We hang an oil-filled propeller motor in the tail of an underwater vehicle. This part holds its forward end, its front bearing and its oil reserve. Distances run aft from the after face of the mounting plate.

- Plate: -20 to 0, bore 180.4, eight tapped M10 on a 212 circle in its forward face.
- Motor housing: starts at 80, 180 outside. Its bore is 168 for 18 mm, then 166. Twelve radial M6 screws at 92; a 3 mm O-ring seals.
- Stator: starts at 118.
- Bearing: 80 × 18, from 66, free to slide. The shaft ends at 64.
- Ahead: a rolling diaphragm for a 130 bore, under a cover with six M6 on a 162 circle.
- Three 5/8-18 ports, for phases, sensors and oil.

The overhung motor and propeller put 1.2 kN m on the plate at 2 g; peak torque is 200 N m. Sea outside, oil at nearly the same pressure inside. Four a year.

Bearing seat, spigot and flange must share one axis, so all are turned on one piece of 6061-T6, then hard anodised against the sea. A coat of 0.05 mm grows each face by about 0.025 mm, so the part is turned with that allowed for: all sizes here hold after anodising.

The body passes through the plate with 0.3 mm round it. A 240 mm flange, 16 mm thick, bolts to the plate's forward face. At 1.2 kN m the most loaded of eight M10 screws takes 4 × 1,200 / (8 × 0.212) = 2.8 kN.

Aft, the spigot has 0.03 mm of radial play in the housing, and its groove squeezes the O-ring by 20%. It ends at 114, 4 mm short of the stator. The bearing's seat is 22 mm long, which gives the 18 mm ring room to slide as the shaft grows. Its bore is 80.05 mm: in a sea at -2 °C, 22 °C colder than the shop, aluminium shrinks 80 × 22 × 0.000012 = 0.02 mm more than the steel ring. A bore of 80.02 mm would have no play left there; this one keeps 0.03 mm.

Forward is the 130 mm oil chamber, 122 mm deep, with a 25 mm wall that gives the ports their thread. The cover's M6 holes are turned 15° from the ports to miss them. Two 14 mm holes lead the wires aft past the bearing.

The model, in CadQuery:

```python
"""Front carrier."""

import math
import cadquery as cq


class Drilled:
    """A hole: its mouth, its way in, diameter and depth; thread: tapped length; spot: (diameter, depth) of a counterbore."""

    def __init__(self, at, along, d, depth, thread=0, spot=()):
        self.at = at
        self.along = along
        self.d = d
        self.depth = depth
        self.thread = thread
        self.spot = spot


def polar(r, angle):
    return r * math.cos(math.radians(angle)), r * math.sin(math.radians(angle))


def spaced(count, first=0):
    return [first + 360 * k / count for k in range(count)]


def on_face(points, z, way, d, depth, **more):
    return [Drilled((*p, z), (0, 0, way), d, depth, **more) for p in points]


def on_circle(r, angles, z, way, d, depth, **more):
    return on_face([polar(r, a) for a in angles], z, way, d, depth, **more)


def on_rim(r, angles, z, d, depth, **more):
    return [Drilled((*polar(r, a), z), (*polar(-1, a), 0), d, depth, **more) for a in angles]


def groove(r, floor, z0, z1):
    return [(r, z0), (floor, z0), (floor, z1), (r, z1)]


UP, DOWN = 1, -1
PORT = 15.875  # 5/8-18 UNF: the three ports
PITCH = {3: 0.5, 4: 0.7, 6: 1, 8: 1.25, 10: 1.5, 12: 1.75, 16: 2, 20: 2.5, 30: 1.5, PORT: 1.411}
CLEAR = {3: 3.4, 4: 4.5, 6: 6.6, 8: 9, 10: 11, 12: 13.5, 16: 17.5, 20: 22}
PLATE = 20  # thickness of the mounting plate
MOTOR_R = 90
MOTOR_SEAT_R = 83
MOTOR_GROOVE_R = 80.6
MOTOR_FROM = 80
MOTOR_TO = 430
MOTOR_MOUTH_R, MOTOR_MOUTH = 84, 18  # wider under the screw holes, so that the O-rings pass them uncut
MOTOR_SPIGOT_R, MOTOR_LAND_R = MOTOR_SEAT_R - 0.03, MOTOR_MOUTH_R - 0.05
MOTOR_SCREW_Z = (MOTOR_FROM + 12, MOTOR_TO - 12)
MOTOR_SCREW_ANGLES = spaced(12, 15)
MOTOR_GROOVES = ((104, 108), (400, 404))
BEARING_SEAT_R = 40.025  # 0.05 wider than the 80 mm ring, which must still slide when the sea has shrunk the seat
CHAMBER_Z, CHAMBER_R, MOUNT_Z = -80, 65, -PLATE - 16
MOUNT_CIRCLE = (106, spaced(8, 22.5))
CHAMBER_CIRCLE = (81, spaced(6, 15))
MOTOR_PORT_Z, MOTOR_PORT_ANGLES, WIRE_WAY_R = -58, (90, 0, 270), 53  # phases, sensors, oil
FRONT_CARRIER = [
    (CHAMBER_R, CHAMBER_Z, 1),
    (MOTOR_R, CHAMBER_Z, 1),
    (MOTOR_R, MOUNT_Z),
    (120, MOUNT_Z, 1),
    (120, -PLATE, 1),
    (MOTOR_R - 0.1, -PLATE),
    (MOTOR_R - 0.1, MOTOR_FROM, 0.6),
    (MOTOR_LAND_R, MOTOR_FROM),
    (MOTOR_LAND_R, MOTOR_FROM + MOTOR_MOUTH - 1),
    (MOTOR_SPIGOT_R, MOTOR_FROM + MOTOR_MOUTH + 2),
    *groove(MOTOR_SPIGOT_R, MOTOR_GROOVE_R, *MOTOR_GROOVES[0]),
    (MOTOR_SPIGOT_R, 114, 1),
    (62, 114, 1),
    (62, 85),
    (BEARING_SEAT_R, 85, 0.8),
    (BEARING_SEAT_R, 63),
    (35, 63),
    (35, 42),
    (CHAMBER_R, 42),
]
MOTOR_PORTS = on_rim(MOTOR_R, MOTOR_PORT_ANGLES, MOTOR_PORT_Z, PORT, 33, thread=29, spot=(27, 2))
FRONT_CARRIER_HOLES = (
    on_circle(*MOUNT_CIRCLE, -PLATE, DOWN, CLEAR[10], 20)
    + on_circle(*CHAMBER_CIRCLE, CHAMBER_Z, UP, 6, 19, thread=15)
    + on_circle(WIRE_WAY_R, MOTOR_PORT_ANGLES[:2], 85, DOWN, 14, 47)
    + on_rim(MOTOR_LAND_R, MOTOR_SCREW_ANGLES, MOTOR_SCREW_Z[0], 6, 16, thread=12)
    + MOTOR_PORTS
)


def chamfered(points):
    out = []
    for before, here, after in zip(points[-1:] + points[:-1], points, points[1:] + points[:1]):
        for other in (before, after) if len(here) > 2 else (None,):
            share = here[2] / math.dist(here[:2], other[:2]) if other else 0
            out.append(tuple(h + (o - h) * share for h, o in zip(here[:2], other or here)))
    return out


def turned(points):
    return cq.Workplane("XZ").polyline(points).close().revolve(360, (0, 0, 0), (0, 1, 0))


def tap_drill(d):
    return round((d - PITCH[d]) * 10 + 0.01) / 10


def drill(piece, holes):
    """Cuts holes into the piece, each with its drill's point."""
    for h in holes:
        r = h.d / 2
        core = tap_drill(h.d) / 2 if h.thread else r
        mouth = [(h.spot[0] / 2, -1), (h.spot[0] / 2, h.spot[1]), (r, h.spot[1])] if h.spot else [(r, -1)]
        thread = [(r, h.thread), (core, h.thread)] if h.thread else []
        line = [(0, -1), *mouth, *thread, (core, h.depth), (0, h.depth + 0.6 * core)]
        place = cq.Location(cq.Plane(origin=h.at, normal=h.along))
        piece = piece.cut(cq.Workplane(obj=turned(line).val().moved(place)))
    return piece


result = drill(turned(chamfered(FRONT_CARRIER)), FRONT_CARRIER_HOLES)
```
